- Innermost of three nested shafts in a robot's forearm; it takes torque from a spur gear to a mitre gear in the wrist.
- Datum: spur gear end, in mm. Everything fits on 20 mm.
- Needle rollers run directly on it at 0 to 11, 57 to 73 and 1,235 to 1,251.
- Two lip seals run on it too, at 35 to 39 and 1,271 to 1,275.
- Spur gear 15 to 29; mitre gear from 1,279.5 to 1,298, with a 0.5 mm shim behind it. Both use 6 x 6 x 14 keys.
- Ball bearing 1,358 to 1,370; it alone holds the shaft lengthwise, both ways.
- A steady bush of 20.2 mm bore is centred at 655, fixed in a 35 x 25 mm steel tube that surrounds the shaft.
- 12.4 N m rated, 31 peak, up to 3,010 rpm, in grease.
- For 1,000 robots a year, one each.

Three sets of needles run on the bare surface, so this is bar that comes hardened and ground to 20 mm, sawn to 1,375 mm. Nothing needs a step, which keeps the ground surface whole.

Between the needles at 65 and 1,243 mm, a 20 mm bar would whirl at about 1,740 rpm, too slow for 3,010. The bush ties it to the stiffer tube, and together they whirl at about 4,000 rpm, so solid 20 mm bar will do. Peak torque gives 35 MPa at a keyseat, taken as a 16.5 mm bar.

Four circlip grooves, 19 mm across and 1.3 wide, do the locating: one stops the spur gear, one backs the mitre gear's shim, and two hold the ball bearing's inner ring. The keyseats are 3.5 mm deep, and both ends have a slim taper to start the press fits.

CAD program (CadQuery, mm):

```python
"""Twist shaft. z runs toward the wrist, and the spur gear end lies at z = -19: add 19 to z for the brief's places."""

import cadquery as cq

FOREARM_LENGTH = 1300
KEY_6 = (6, 6, 14, 3.5)  # width, height, length, sunk
SHAFT_LEAD = (0.4, 1.5)
PILOT_FLOOR = 39
PILOT_CLIP = 51

d, z0, z1 = 20, -19, FOREARM_LENGTH + 56
keys = [(KEY_6, 2.5), (KEY_6, 1269)]
grooves = [(19, z, z + 1.3) for z in (10, 1258.7, FOREARM_LENGTH + PILOT_FLOOR - 1.3, FOREARM_LENGTH + PILOT_CLIP)]


def spun(points):
    """Revolves a half section (r, z)."""
    return cq.Workplane("XZ").polyline(points).close().revolve(360, (0, 0), (0, 1))


def key_shape(key, d, z):
    """A round-ended key, or its seat, on the +x side of a shaft."""
    width, height, length, sunk = key
    floor = cq.Plane(origin=(d / 2 - sunk, 0, z), xDir=(0, 0, 1), normal=(1, 0, 0))
    return cq.Workplane(floor).slot2D(length, width).extrude(height)


def shaft_ends(d, z0, z1):
    """Points (r, z) of the lead-in at each end."""
    r, (drop, length) = d / 2, SHAFT_LEAD
    return [(r - drop, z0), (r, z0 + length), (r, z1 - length), (r - drop, z1)]


piece = spun([(0, z0), *shaft_ends(d, z0, z1), (0, z1)])
for key, z in keys:
    piece = piece.cut(key_shape(key, d, z))
for groove_d, low, high in grooves:
    ring = cq.Workplane("XY", origin=(0, 0, low)).circle((d + 1) / 2).circle(groove_d / 2).extrude(high - low)
    piece = piece.cut(ring)

result = piece
```
